This part is the flexible body of a vacuum cup: it joins a sponge ring to the gripper's fitting, carries the air, and gives way when the robot sets down.

Heights run up from the body's underside. Below it lies the ring, flat, 31 mm outside and 7 mm thick, with a 12 mm hole; its sponge gives up to half its thickness. From above comes a fitting on the same axis: stem 4.6 mm diameter and 8 mm long below a 14 mm hexagon, then a barb 7 mm across and 3 mm long, tapering to 5.4 mm; its air hole is 3.5 mm. The hexagon rests on the body.

Stay within 35 mm diameter and 22 mm height. Give at least 6 mm of stroke for no more than 10 N, and 10° of tilt. Rated load is 8.4 N at 0.6 bar; the body must hold together and stay on the fitting at 16.9 N. Work reaches 80 °C. Users fit it by hand. Yearly need: 50,000.

The 10° of tilt and most of the stroke can come from the wall itself, so I use one full fold and a half in 50 Shore A silicone, which stays elastic at 80 °C. The fold is shut after about 4 mm, when the ribs, 8.2 mm up, meet the waist's inner shoulder at about 4.2 mm. Alone, the body is thus 2 mm short of the 6 mm of stroke; the sponge has to give the rest, and half its thickness is 3.5 mm. The fold is 31 mm across with 1 mm walls and a thicker rim that keeps it round. At the 17 mm waist, 16.9 N gives 0.34 MPa.

The underside is flat from 17 to 31 mm diameter, a 7 mm band on which the ring can be glued airtight. The lip thins to 0.5 mm at its edge.

The 4.1 mm bore stretches 12% over the stem and seals along nearly 7 mm. Behind it a square step, 8 mm down, catches the barb. Six ribs under the roof hold the shut fold off it, so that its pocket still vents.

The body is transfer moulded round a core. The cavity splits sideways to free the fold, and the waist stretches about 85% as the body leaves the core.

The model, in build123d:

```python
"""Body A."""

import math
from dataclasses import dataclass
from build123d import *

@dataclass(frozen=True)
class Lip:
    """Heights on a body run up from the lip's glue face, which backs the sponge from its rim in to the waist."""
    d: float
    brim_w: float  # the flatter outer part of the upper side
    brim_z: float  # thickness where that ends
    glue_d: float  # the inner edge of the glue face; about four fifths of the sponge's back are glued


@dataclass(frozen=True)
class Bellows:
    wall: float
    waist_d: float
    waist_h: float
    waist_z: float  # the lowest; the others lie half a pitch above a fold
    waists: int = 1
    folds: int = 0
    fold_d: float = 0
    fold_z: float = 0  # the lowest
    pitch: float = 0
    rim_h: float = 0
    rim_r: float = 0
    crease_r: float = 0  # inside the rim


@dataclass(frozen=True)
class Neck:
    d: float
    foot_z: float
    foot_r: float
    top_z: float
    top_r: float
    mouth_d: float
    roof_z: float  # where the bore opens into the chamber
    top: str = "plain"  # or "groove", "bead"


@dataclass(frozen=True)
class Seat:
    """The bore that snaps over a fitting. Depths run down from the top of the neck, which stops on the fitting's hexagon."""
    bore_d: float  # stretched over the fitting's stem, which is the seal
    lead_h: float
    throat: float  # the stem's length: the head catches behind a square step at this depth
    catch_d: float
    catch_h: float = 0  # a groove for a flange head; without it, a counterbore for a barb


@dataclass(frozen=True)
class Ring:
    """A die-cut washer."""
    d: float
    hole_d: float
    t: float


@dataclass(frozen=True)
class Cup:
    lip: Lip
    bellows: Bellows
    neck: Neck
    seat: Seat
    ring: Ring
    stroke: float  # until the folds lie shut and bed the sponge, with 5 to 9 N
    tilt: float  # degrees each way
    ribs: int = 0  # under the roof
    seam: bool = False  # the split mould's line stands up


LIP_EDGE = 0.5
BRIM_R = 2
FUNNEL_R = 1  # from the glue face a funnel leads up into the lowest waist
WAIST_BLEND = 0.55  # radius, as a share of the waist's height
GROOVE_DOWN, GROOVE_W, GROOVE_FLOOR, GROOVE_DEEP, GROOVE_R = 3, 2.2, 1, 1.1, 0.5
BEAD_OUT, BEAD_H, BEAD_R = 0.3, 0.8, 0.4
CROWN_W, CROWN_H, CROWN_R = 1.6, 0.7, 1.5
SEAM_W, SEAM_H = 0.3, 0.05
ROOF_R, SEAT_R = 0.5, 0.5  # stretched silicone tears at sharper corners
RIB_W, RIB_H = 1, 0.8  # ribs keep the bore open when the folds are shut
RIB_GAP, RIB_OVER = 0.5, 2.1  # from the counterbore, and out past the neck into the top cone
BARB_SEAT = Seat(bore_d=4.1, lead_h=1, throat=8, catch_d=7)
CUP_A = Cup(  # 1.5 folds
    Lip(d=31, brim_w=3, brim_z=1.1, glue_d=17),
    Bellows(wall=1, waist_d=17, waist_h=0.7, waist_z=2.9,
            folds=1, fold_d=31, fold_z=5.5, rim_h=1.8, rim_r=1.1, crease_r=0.5),
    Neck(d=14, foot_z=10.5, foot_r=1.5, top_z=20, top_r=1, mouth_d=6.2, roof_z=9),
    BARB_SEAT, Ring(d=31, hole_d=12, t=7),
    stroke=7, tilt=12, ribs=6)


def half_section(corners):
    """A half section through the axis, from corners (radius, height, blend radius)."""
    with BuildSketch(Plane.XZ) as sketch:
        with BuildLine():
            FilletPolyline([c[:2] for c in corners], radius=[c[2] for c in corners], close=True)
        make_face()
    return sketch.sketch


def bellows_corners(cup):
    """The outside from the brim to the foot of the neck; each pair of corners is a cone."""
    lip, bellows, neck = cup.lip, cup.bellows, cup.neck
    fold_zs = [bellows.fold_z + fold * bellows.pitch for fold in range(bellows.folds)]
    waist_zs = [bellows.waist_z, *(z + bellows.pitch / 2 for z in fold_zs)][:bellows.waists]
    bands = [(z, bellows.waist_d, bellows.waist_h, bellows.waist_h * WAIST_BLEND) for z in waist_zs]
    bands += [(z, bellows.fold_d, bellows.rim_h, bellows.rim_r) for z in fold_zs]
    zigzag = [(d / 2, z + side * h / 2, blend) for z, d, h, blend in sorted(bands) for side in (-1, 1)]
    return [(lip.d / 2 - lip.brim_w, lip.brim_z, BRIM_R), *zigzag, (neck.d / 2, neck.foot_z, neck.foot_r)]


def neck_corners(neck):
    r, top = neck.d / 2, neck.top_z
    if neck.top == "groove":
        middle, floor = top - GROOVE_DOWN, r - GROOVE_DEEP
        return [(r, middle - GROOVE_W / 2, GROOVE_R), (floor, middle - GROOVE_FLOOR / 2, GROOVE_R),
                (floor, middle + GROOVE_FLOOR / 2, GROOVE_R), (r, middle + GROOVE_W / 2, GROOVE_R), (r, top, neck.top_r)]
    if neck.top == "bead":
        bead, under = r + BEAD_OUT, top - CROWN_H - BEAD_H
        return [(r, under - 2 * BEAD_OUT, BEAD_R), (bead, under, BEAD_R), (bead, top - CROWN_H, neck.top_r), (bead - CROWN_W, top, CROWN_R)]
    return [(r, top, neck.top_r)]


def outside_section(cup):
    lip_r = cup.lip.d / 2
    return half_section([(0, 0, 0), (lip_r, 0, 0), (lip_r, LIP_EDGE, 0), *bellows_corners(cup), *neck_corners(cup.neck), (0, cup.neck.top_z, 0)])


def inner_cone(start, end, wall):
    """The inner face of a cone of the bellows, as (height of its tip, slope)."""
    slope = (end[1] - start[1]) / (end[0] - start[0])
    return start[1] - slope * start[0] + math.copysign(wall * math.hypot(1, slope), slope), slope


def chamber_section(cup):
    """The room inside lip and folds. The lip thickens from its edge to the waist; the folds have an even wall."""
    lip, bellows, roof_z = cup.lip, cup.bellows, cup.neck.roof_z
    outside = bellows_corners(cup)
    cones = [inner_cone(start, end, bellows.wall) for start, end in zip(outside[::2], outside[1::2])]
    waist_r, waist_blend = bellows.waist_d / 2 - bellows.wall, bellows.waist_h * WAIST_BLEND + bellows.wall
    corners = [(0, 0, 0), (lip.glue_d / 2, 0, 0)]
    if bellows.folds:
        corners += [(waist_r, bellows.waist_z / 2, FUNNEL_R)]
    for fold in range(bellows.folds):
        below, under, over = cones[2 * fold:2 * fold + 3]
        crease_x = (over[0] - under[0]) / (under[1] - over[1])
        corners += [(waist_r, tip + slope * waist_r, waist_blend) for tip, slope in ((below, under) if fold else (under,))]
        corners += [(crease_x, over[0] + over[1] * crease_x, bellows.crease_r)]
    tip, slope = cones[2 * bellows.folds]
    return half_section([*corners, ((roof_z - tip) / slope, roof_z, ROOF_R), (0, roof_z, 0)])


def seat_section(cup):
    """Lead-in, throat and catch for the fitting. Under a groove the port is as wide as the throat."""
    seat, neck = cup.seat, cup.neck
    bore_r, catch_r, step = seat.bore_d / 2, seat.catch_d / 2, neck.top_z - seat.throat
    corners = [(0, neck.top_z, 0), (neck.mouth_d / 2, neck.top_z, 0), (bore_r, neck.top_z - seat.lead_h, SEAT_R), (bore_r, step, 0), (catch_r, step, SEAT_R)]
    if seat.catch_h:
        corners += [(catch_r, step - seat.catch_h, SEAT_R), (bore_r, step - seat.catch_h, SEAT_R)]
    return half_section([*corners, (corners[-1][0], neck.roof_z, 0), (0, neck.roof_z, 0)])


def seam_section(cup):
    """The mould's parting line over lip, folds and neck, clear of the glue face and the top."""
    half = outside_section(cup)
    with BuildSketch(Plane.XZ) as sketch:
        offset(Plane.XZ.to_local_coords(half), amount=SEAM_H)
        with Locations((cup.seat.bore_d / 2, LIP_EDGE / 2)):
            Rectangle(cup.lip.d, cup.neck.top_z - cup.neck.top_r - LIP_EDGE, align=Align.MIN, mode=Mode.INTERSECT)
        mirror(about=Plane.YZ)
    return sketch.sketch


cup = CUP_A

with BuildPart() as body:
    revolve(outside_section(cup), axis=Axis.Z)
    if cup.seam:
        extrude(seam_section(cup), amount=SEAM_W / 2, both=True)
    revolve(chamber_section(cup), axis=Axis.Z, mode=Mode.SUBTRACT)
    if cup.ribs:
        rib_from, rib_to = cup.seat.catch_d / 2 + RIB_GAP, cup.neck.d / 2 + RIB_OVER
        with BuildSketch(Plane.XY.offset(cup.neck.roof_z)):
            with PolarLocations((rib_from + rib_to) / 2, cup.ribs, start_angle=180 / cup.ribs):
                SlotOverall(rib_to - rib_from, RIB_W)
        extrude(amount=-RIB_H)
    revolve(seat_section(cup), axis=Axis.Z, mode=Mode.SUBTRACT)

result = body.part
```
